Visitors look through this part at the battery and radio of a small combat robot. It closes most of a window 84.3 mm long and 31.2 mm wide in a 2.5 mm thick cover, which will be rebated to suit it; the first 3 mm of the window must stay open for a charger and the last 5 mm for a lamp. Two flat steel handles lie on the cover along the window, their inner edges 15 mm from the centreline at the front and 11 mm at the rear, so nothing may stand above the cover's top. Opponents strike it and a hand may lean on it; five are needed a year.

It must be clear and must not shatter when struck, so I take polycarbonate sheet, 1.5 mm thick, and rout the outline. That thickness leaves 1 mm of the cover under it as a ledge.

At 35 mm wide it overlaps the window by 1.9 mm on each side. Its edges then lie under the steel handles, which hold it down without screws or glue, and it comes out whenever they do.

It is 66.5 mm long. That leaves 10.5 mm of the window open in front and 7.3 mm behind, enough for the charger and the lamp. The front corners have a radius of 2 mm and the rear ones 12 mm. The top edge is chamfered by 0.6 mm.

The model, in FreeCAD:

```python
"""Top panel. x runs rearward from a point on the centreline 46 mm behind the window's front end; z runs up from the panel's underside, 1.5 mm below the cover's top."""

import FreeCAD as App
import Part
from FreeCAD import Vector

PANEL_FRONT, PANEL_REAR, PANEL_W, PANEL_T, PANEL_R, PANEL_TAIL_R, PANEL_EDGE = -35.5, 31, 35, 1.5, 2, 12, 0.6


def upright_edges(shape, x):
    """The vertical edges at x."""
    return [e for e in shape.Edges
            if abs(e.CenterOfMass.x - x) < 0.01 and abs(e.CenterOfMass.z - PANEL_T / 2) < 0.01
            and abs(e.Length - PANEL_T) < 0.01]


panel = Part.makeBox(PANEL_REAR - PANEL_FRONT, PANEL_W, PANEL_T, Vector(PANEL_FRONT, -PANEL_W / 2, 0))
panel = panel.makeFillet(PANEL_R, upright_edges(panel, PANEL_FRONT))
panel = panel.makeFillet(PANEL_TAIL_R, upright_edges(panel, PANEL_REAR))
panel = panel.makeChamfer(PANEL_EDGE, [e for e in panel.Edges if e.CenterOfMass.z > PANEL_T - 0.01])

result = panel
Part.show(result)
```
